On a small tracked robot, this part closes the outer side of a drive wheel's track groove and carries the outer part of the track, and it must come off so that the track can be changed. With z outward from the hull's side along the axle, the wheel ends at z 59 with six M5 threads on a 39 mm radius, and its hub of 33.88 mm diameter and the axle, with an M8 thread, end at z 70; the track's inner face runs at radius 67 out to z 80, its lugs fill z 39 to 58, and no screw head may pass z 80. In mud and water, a turn pushes the rim sideways with up to 215 N, and 480 are made a year.

The disc is half of the wheel's rim, so it must run true with the wheel. I turn it from 6061, with a 34 mm bore that centres on the hub, and mill the openings afterwards.

Its inner face at z 59 leaves the lugs 1 mm. The outside, at radius 67, carries the track out to z 78. A floor 5 mm thick over the hub takes the M8 axle screw through a 9 mm hole.

Six M5 screws sit in counterbores 8 mm deep, so their heads stay below the face at z 75 and out of the stones.

Between radius 46 and 60 the face is sunk by 6 mm, and six windows leave spokes 12 mm wide and 10 mm thick, which saves weight. If one spoke took the whole side push, 215 N × 19.5 mm on 200 mm³ would give 21 MPa.

The model, in CadQuery:

```python
"""Drive disc."""

from math import asin, cos, pi, sin
import cadquery as cq

CLEAR = {3: 3.4, 4: 4.5, 5: 5.5, 6: 6.6, 8: 9.0}
SPOT = {4: 8.0, 5: 10.0, 6: 11.0, 8: 15.0}
WHEEL_R = 67
GROOVE_OUT = 59
RIM_OUT = 78
HUB_END = 70
HUB_R = 17
DISC_FACE = 75
DISC_BOLT_R, DISC_BOLTS, DISC_SEAT = 39, 6, 67
DISC_OUT = [(WHEEL_R - 0.5, GROOVE_OUT), (WHEEL_R, GROOVE_OUT + 0.5), (WHEEL_R, RIM_OUT - 1), (WHEEL_R - 1, RIM_OUT)]
DISC_IN = [(HUB_R + 0.6, GROOVE_OUT), (HUB_R, GROOVE_OUT + 0.6), (HUB_R, HUB_END), (CLEAR[8] / 2, HUB_END), (CLEAR[8] / 2, DISC_FACE), (60, DISC_FACE),
           (60, RIM_OUT - 1), (61, RIM_OUT)]
DISC_MOAT, SPOKE_W, WINDOW_R = (46, 60, 69), 12, (47.5, 58.5, 4.5)  # radii and floor; radii and corner


def window(inner, outer, corner, spoke, count):
    """The opening between two of count spokes, centred on +x."""
    half = pi / count
    out, inn = half - asin(spoke / 2 / outer), half - asin(spoke / 2 / inner)
    return (
        cq.Workplane("XY")
        .moveTo(inner * cos(inn), -inner * sin(inn))
        .lineTo(outer * cos(out), -outer * sin(out))
        .threePointArc((outer, 0), (outer * cos(out), outer * sin(out)))
        .lineTo(inner * cos(inn), inner * sin(inn))
        .threePointArc((inner, 0), (inner * cos(inn), -inner * sin(inn)))
        .close()
        .extrude(RIM_OUT)
        .edges("|Z")
        .fillet(corner)
    )


disc = cq.Workplane("XZ").polyline(DISC_OUT + DISC_IN[::-1]).close().revolve(360, (0, 0), (0, 1))

moat_in, moat_out, moat_floor = DISC_MOAT
disc = disc.cut(
    cq.Workplane("XY", origin=(0, 0, moat_floor)).circle(moat_out).circle(moat_in).extrude(DISC_FACE - moat_floor)
)

opening = window(*WINDOW_R, SPOKE_W, DISC_BOLTS)
for k in range(DISC_BOLTS):
    disc = disc.cut(opening.rotate((0, 0, 0), (0, 0, 1), 360 * k / DISC_BOLTS))

disc = (
    disc.copyWorkplane(cq.Workplane("XY", origin=(0, 0, DISC_FACE)))
    .polarArray(DISC_BOLT_R, 30, 360, DISC_BOLTS)
    .cboreHole(CLEAR[5], SPOT[5], DISC_FACE - DISC_SEAT)
)

result = disc
```
